Wafers are stripped of resist by an oxygen plasma inside a round vacuum chamber. This shell forms its wall, between a front and a rear plate of aluminium. Lengths are from the front plate's sealing face.

- The clear bore is 425 mm, level with the front plate's opening.
- The front plate has a seat of 437.4 mm diameter, whose floor is 12 mm back.
- The rear plate has a spigot of 424.6 mm diameter and 5 mm length. Its shoulder is 240 mm back.
- Both joints are permanent and vacuum-tight.
- A steel saddle, hollowed to 437 mm diameter, supports the shell from below at 215 mm.
- Outside air presses with 1 bar, and the door adds 16 kN along the axis.
- The wall carries the return current at 13.56 MHz and reaches about 70 °C.
- The inside meets oxygen plasma: no paint, zinc or grease.
- 30 a year.

The shell has to be round at both ends, weldable and clean inside. It is rolled from 5083 plate, welded along one seam, stress-relieved, and then turned to 425 mm inside, 437 mm outside and 228 mm long. Rolling needs no special tube or forging for 30 a year.

5083 doesn't get its strength from heat treatment, so welding weakens it less than it would 6061. Relieving comes before turning, because stress left by rolling and welding would pull the finished ring out of round.

The 6 mm wall is lightly loaded. Around it, 0.1 MPa x 215 mm / 6 mm gives 3.6 MPa. Along it, 16 kN on 8,100 mm² gives 2 MPa.

At both joints the diameters differ by 0.4 mm, which lets the plates slip on and still centres them for welding. A 1 mm chamfer outside at the front and one inside at the rear lead the parts together.

The metal stays bare and is cleaned for vacuum, so it conducts the return current and puts no coating in the plasma.

The model, in FreeCAD:

```python
"""Barrel. Its chamfers lead it into the front plate, and the rear plate's spigot into it.
Its front end lies on z = 0, 12 mm behind the front plate's sealing face, and z runs to the rear."""

import FreeCAD as App
import Part
from FreeCAD import Vector

BORE, CHAMBER_L = 425, 235
BARREL_T = 6
BARREL_SEAT = 8
BARREL_LEAD = 1
REAR_SPIGOT = 5
BARREL_D = BORE + 2 * BARREL_T
PLATE_T = 20
BARREL_Y = PLATE_T - BARREL_SEAT
BARREL_L = CHAMBER_L + REAR_SPIGOT - BARREL_Y


def turned(profile):
    """A closed profile of (radius, z), revolved about the z axis."""
    points = [Vector(r, 0, z) for r, z in profile]
    outline = Part.Face(Part.makePolygon(points + points[:1]))
    return outline.revolve(Vector(0, 0, 0), Vector(0, 0, 1), 360)


inner, outer, lead = BORE / 2, BARREL_D / 2, BARREL_LEAD
barrel = turned([(inner, 0), (outer - lead, 0), (outer, lead), (outer, BARREL_L), (inner + lead, BARREL_L), (inner, BARREL_L - lead)])

result = barrel
Part.show(result)
```
